A steel wedge slides on a 45° steel slope and must not fall or fly off it. Your part is fixed to the slope and runs in a T-shaped slot in the wedge.

Datum is the slope's surface. The slope has a pocket 18 × 12 mm, R3.5 corners, 2 mm deep, with an M4 thread in its centre for an M4x16 countersunk screw. The wedge's slot has a throat 12 mm wide through a 4 mm lip, then a space 18 mm wide and 3.5 mm high.

A 6 mm spring, its axis 4.4 mm above the slope, pushes on the part's upper end with up to 7.3 N. The slot's blind end and a stop plate strike its two ends. Spinning empty, the wedge pulls 135 N off the slope and 135 N along it. Strong magnetic flux crosses the joint around it, and there is oil and coolant. 600 a year, please.

Brass, because flux can't pull it against the slot's walls, and it slides on steel without seizing. C360 mills cleanly from bar.

The neck is 17.8 × 11.8 mm, 0.1 mm a side smaller than the pocket and the throat. It stands 2 mm deep in the pocket, whose walls take the 135 N along the slope, so the screw isn't loaded in shear.

The head is 17 mm wide and 3 mm thick, and laps each lip by 2.5 mm. Its underside is 4.2 mm above the slope. That leaves 0.2 mm over the 4 mm lip, so the wedge rests on the slope and not on the key. The top, at 7.2 mm, clears the slot's roof by 0.3 mm.

The screw's head sinks into a 9 mm countersink, since nothing may stand proud there. Corners are R3.5 to suit the pocket, and tumbling takes off the burrs.

The model, in OpenSCAD:

```openscad
// Guide key. The origin lies in the plane of the slope.

$fn = 96;

M4_HOLE = 4.5;
KEY_L = 18;  // the T-shaped key keeps the wedge on its base
KEY_NECK = 12;
KEY_HEAD_W = 17;
KEY_HEAD_H = 3;
KEY_CORNER = 3.5;
KEY_SUNK = 2;
KEY_PLAY = 0.2;
KEY_CSK = 9;
GUIDE_LIP = 4;
KEY_TOP = GUIDE_LIP + KEY_PLAY + KEY_HEAD_H;

eps = 0.01;

module rounded_rectangle(length, width, r) {
    offset(r)
        square([length - 2 * r, width - 2 * r], center = true);
}

module countersunk_hole() {
    translate([0, 0, -KEY_SUNK - eps])
        cylinder(d = M4_HOLE, h = KEY_SUNK + KEY_TOP + 2 * eps);
    // 90 degree countersink
    translate([0, 0, KEY_TOP - KEY_CSK / 2])
        cylinder(r1 = 0, r2 = KEY_CSK / 2 + eps, h = KEY_CSK / 2 + eps);
}

module key() {
    difference() {
        union() {
            translate([0, 0, -KEY_SUNK])
                linear_extrude(KEY_SUNK + KEY_TOP)
                    rounded_rectangle(KEY_L - KEY_PLAY, KEY_NECK - KEY_PLAY, KEY_CORNER);
            translate([0, 0, KEY_TOP - KEY_HEAD_H])
                linear_extrude(KEY_HEAD_H)
                    rounded_rectangle(KEY_L - KEY_PLAY, KEY_HEAD_W, KEY_CORNER);
        }
        countersunk_hole();
    }
}

key();
```
